The ends of two toothed lifting belts must be held by their teeth. This piece is the toothed half of the joint, and a flat backing piece presses the belts into it.

The belts are AT10, 100 mm wide, centred 68 mm either side of the middle. Their teeth are 2.5 mm high and 7.3 mm wide at the root. Behind the teeth the belt is 2.5 mm thick. Together they pull 4.5 kN, and if one breaks the other takes it all.

Room is short where the joint travels along a column: 14.5 mm from the belt's tooth-side land to the nearest obstacle, and 142 mm to either side of the middle, where the guide blocks run.

Each machine has one such joint at each end of the belts, so we need 40 pieces a year.

One bar across both belts is simpler than two clamps, and keeps the belts' teeth in step. It is 276 mm long, 4 mm clear of the guide blocks at each end, and 12 mm thick, which leaves 2.5 mm to the nearest obstacle.

Eight grooves at the belt's 10 mm pitch make it 80 mm high. If one belt carries everything, each tooth takes 4,500/8 = 560 N across 100 mm, or about 0.77 MPa in shear across its 7.3 mm root. The tooth tapers and the groove's walls are upright, so it bears on the groove's edge, near its root, and not on its whole flank. I take the burrs off these edges so that they don't cut the belt. The grooves are 7.6 mm wide and 2.7 mm deep, slightly larger than the tooth, so the clamp presses on the belt's body and not on the tooth tips.

Six M8 threads hold the backing piece: two in the 36 mm gap between the belts and two outside each belt. No screw goes through a belt. Under a groove, 9.3 mm of thread is left.

I saw it from aluminium flat bar and mill the grooves straight across, which needs only one set-up.

The model, in CadQuery:

```python
"""Belt clamp."""

import cadquery as cq

BELT_PITCH = 10
CLAMP_W = 276
CLAMP_TEETH = 8
CLAMP_T = 12
CLAMP_GROOVE = 7.6
CLAMP_GROOVE_H = 2.7
CLAMP_H = CLAMP_TEETH * BELT_PITCH
CLAMP_SCREWS = [(y, z) for y in (-129, 0, 129) for z in (20, 60)]

clamp = (
    cq.Workplane("XY")
    .center(0, CLAMP_H / 2)
    .rect(CLAMP_W, CLAMP_H)
    .extrude(-CLAMP_T)
    .rarray(BELT_PITCH, BELT_PITCH, 1, CLAMP_TEETH)
    .rect(CLAMP_W, CLAMP_GROOVE)
    .cutBlind(-CLAMP_GROOVE_H)
    .center(0, -CLAMP_H / 2)
    .pushPoints(CLAMP_SCREWS)
    .hole(8)
)

result = clamp
```
